- Joins one end of an AA cell to a lead in an ABS battery tray. One product has two: one meets a plus pole, the other carries a soldered coil spring for a minus pole.
- Datum: the cell's axis and the end wall of the slot that holds the contact.
- Slot: 10 mm wide, 0.6 mm deep, open below, with its top 7.0 mm above the axis.
- Lips in front leave an 8 mm wide window; their front face is 1.7 mm from the end wall. A reversed cell's flat end rests on them and must not touch the plus contact.
- Opening in the roof over the slot: 3.5 × 1 mm. The roof's outside is 9.0 mm above the axis.
- Spring: 4.8 mm outside, 0.5 mm wire, about 5 N.
- Lead: 26 AWG, soldered outside the roof; up to 0.2 A.
- 400,000 a year.

One shape can serve both poles, which saves a tool at 400,000 a year. It is stamped from 0.4 mm mild steel, which slides into the 0.6 mm slot, and nickel plated for clean contact and solder.

A dimple 0.7 mm high stands on the cell's axis. At the plus end it meets the pole through the window. Its top is 1.1 mm from the end wall, so it stays 0.6 mm behind the lips' face and a reversed cell can't reach it. At the minus end the dimple's 3.6 mm foot centres the spring, whose inside is 3.8 mm.

The plate is 9.6 mm wide and 13.4 mm high. A 3 mm tab passes through the roof and is folded down on it after the contact is in. The fold locks the contact in its slot without a screw. Its inside radius equals the sheet's thickness, which mild steel bends without cracking. A 1.2 mm hole near the tab's end takes the lead for soldering. This is done before the fold, while the tab stands upright and the hole's middle is 2.4 mm above the roof: ABS softens near 100 °C, and a joint made on the folded tab would melt the roof under it. Heat still runs down the upright steel to the roof within a second, so a metal clamp grips the 1.8 mm of tab between the hole and the roof, and draws the heat off until the joint is cold. The wire's end and the solder stay flush on the side that meets the roof, so that the tab still folds flat.

The part in build123d (millimetres):

```python
"""Terminal contact."""

from math import pi
from build123d import *

ON_END = (Align.CENTER, Align.CENTER, Align.MIN)
CUT = Mode.SUBTRACT
BAY_WALL = 1.6
CELL_Z = 16.7
BAY_Z = 24.1
ROOF_Z = BAY_Z + BAY_WALL
CONTACT_T, CONTACT_W, CONTACT_H, DIMPLE_D, DIMPLE_H, TAB_W = 0.4, 10, 13.4, 2.2, 0.7, 3


def rounded(corners):
    """A flat outline from (x, y, radius) corners."""
    with BuildSketch() as outline:
        Polygon(*[c[:2] for c in corners], align=None)
        for x, y, r in corners:
            fillet(outline.vertices().sort_by_distance((x, y, 0))[0], r)
    return outline.sketch


def both_sides(right):
    """All corners of an outline from those on its +x side."""
    return right + [(-x, y, r) for x, y, r in reversed(right)]


CONTACT_TOP = BAY_Z - 0.4 - CELL_Z  # over its cell's axis
FOLD_Y, FOLD_R, FOLD_L, TAB_HOLE = ROOF_Z - CELL_Z - CONTACT_T, CONTACT_T, 3.4, 1.2
TAB_END = FOLD_Y + pi / 2 * (FOLD_R + CONTACT_T / 2) + FOLD_L  # in the flat


def contact_outline(dimples, tab_end=TAB_END):
    half, low = (max(dimples) - min(dimples) + CONTACT_W) / 2 - 0.2, CONTACT_TOP - CONTACT_H
    return both_sides([(half, low, 1), (half, CONTACT_TOP, 1), (TAB_W / 2, CONTACT_TOP, 0.3), (TAB_W / 2, tab_end, 0.3)])


def flat_contact(dimples, eye):
    with BuildPart() as plate:
        extrude(rounded(contact_outline(dimples)), amount=CONTACT_T)
        with Locations(*[(x, 0, CONTACT_T) for x in dimples]):
            Cone(DIMPLE_D / 2 + DIMPLE_H, DIMPLE_D / 2, DIMPLE_H, align=ON_END)
        with Locations(*[(x, 0, 0) for x in dimples]):
            Cone(DIMPLE_D / 2 + DIMPLE_H, DIMPLE_D / 2, DIMPLE_H, align=ON_END, mode=CUT)
        if eye:  # for the lead
            with Locations((0, TAB_END - TAB_W / 2)):
                Hole(TAB_HOLE / 2)
    return plate.part


dimples = (0,)
eye = True

bend_z = CONTACT_T + FOLD_R
with BuildPart() as plate:
    add(flat_contact(dimples, eye))
    split(bisect_by=Plane.XZ.offset(-FOLD_Y))
    revolve(plate.faces().sort_by(Axis.Y)[-1], Axis((0, FOLD_Y, bend_z), (1, 0, 0)), 90)
    with BuildSketch(Plane.XZ.offset(-FOLD_Y - FOLD_R)) as tab:
        Polygon((-TAB_W / 2, bend_z), (TAB_W / 2, bend_z), (TAB_W / 2, bend_z + FOLD_L), (-TAB_W / 2, bend_z + FOLD_L), align=None)
        fillet(tab.vertices().group_by(Axis.Y)[-1], 0.3)
        if eye:
            with Locations((0, bend_z + FOLD_L - TAB_W / 2)):
                Circle(TAB_HOLE / 2, mode=CUT)
    extrude(amount=-CONTACT_T)

result = plate.part
```
